Between the outer face of a box beam and a worm gearmotor, this part carries the motor of one travel wheel on an outdoor robot. Four to a robot make 400 a year. Two M6 x 80 bolts, 48 mm apart, hold the whole stack. Their heads bear on a 5.5 mm bearing flange on the beam's inner face, they cross the 38.1 mm beam, and they end in threads 13 mm deep in the gearmotor's face. A 12 mm axle turns on the centre line between them. The wheel's load of up to 170 N acts 36 mm outside the inner bearing, whose middle is 6 mm from the beam. The gearmotor's output, 17 mm behind its face, is the axle's other support. Peak reaction torque is 5.5 N m.

The bolts set the thickness. 80 - 5.5 - 38.1 - 25 leaves 11.4 mm in a 13 mm thread, so a 25 mm block gives nearly two diameters of engagement without bottoming.

The distance also helps the gearmotor. With the block, the axle's supports are 86 mm apart and the output carries 170 x 36 / 86 = 71 N. Bolted straight to the beam they would be 61 mm apart, and it would carry 100 N.

The outline is that of a two-bolt flange, 63 x 38 mm, with material only round the bolts and the bore. The 22 mm bore clears the axle by 5 mm all round. Peak torque puts 5.5 / 0.048 = 115 N on each bolt, which clamping friction holds. It is milled from 6061 flat bar, outline and holes from one side, then faced off, tumbled and anodised.

CAD program (FreeCAD, mm):

```python
"""Motor adapter."""

import math

import FreeCAD as App
import Part
from FreeCAD import Vector

CLEAR = {3: 3.4, 4: 4.5, 5: 5.5, 6: 6.6, 8: 9}  # ISO 273 medium
UNIT_PITCH = 48
UNIT_W = 38
UNIT_EAR = 15
ADAPTER_L, ADAPTER_BORE = 25, 22  # between beam and gearmotor


def oval():
    """The outline of a two-bolt flange."""
    R, r, d = UNIT_W / 2, UNIT_EAR / 2, UNIT_PITCH / 2
    c = (R - r) / d  # direction of the tangent points, from each centre
    s = math.sqrt(1 - c * c)
    x1, y1 = R * c, R * s
    x2, y2 = d + r * c, r * s
    edges = [
        Part.Arc(Vector(x1, y1, 0), Vector(0, R, 0), Vector(-x1, y1, 0)).toShape(),
        Part.LineSegment(Vector(-x1, y1, 0), Vector(-x2, y2, 0)).toShape(),
        Part.Arc(Vector(-x2, y2, 0), Vector(-d - r, 0, 0), Vector(-x2, -y2, 0)).toShape(),
        Part.LineSegment(Vector(-x2, -y2, 0), Vector(-x1, -y1, 0)).toShape(),
        Part.Arc(Vector(-x1, -y1, 0), Vector(0, -R, 0), Vector(x1, -y1, 0)).toShape(),
        Part.LineSegment(Vector(x1, -y1, 0), Vector(x2, -y2, 0)).toShape(),
        Part.Arc(Vector(x2, -y2, 0), Vector(d + r, 0, 0), Vector(x2, y2, 0)).toShape(),
        Part.LineSegment(Vector(x2, y2, 0), Vector(x1, y1, 0)).toShape(),
    ]
    return Part.Face(Part.Wire(edges))


def make_motor_adapter():
    adapter = oval().extrude(Vector(0, 0, ADAPTER_L))
    holes = [Part.makeCylinder(ADAPTER_BORE / 2, ADAPTER_L)]
    for x in (-UNIT_PITCH / 2, UNIT_PITCH / 2):
        holes.append(Part.makeCylinder(CLEAR[6] / 2, ADAPTER_L, Vector(x, 0, 0)))
    return adapter.cut(holes)


result = make_motor_adapter()
Part.show(result)
```
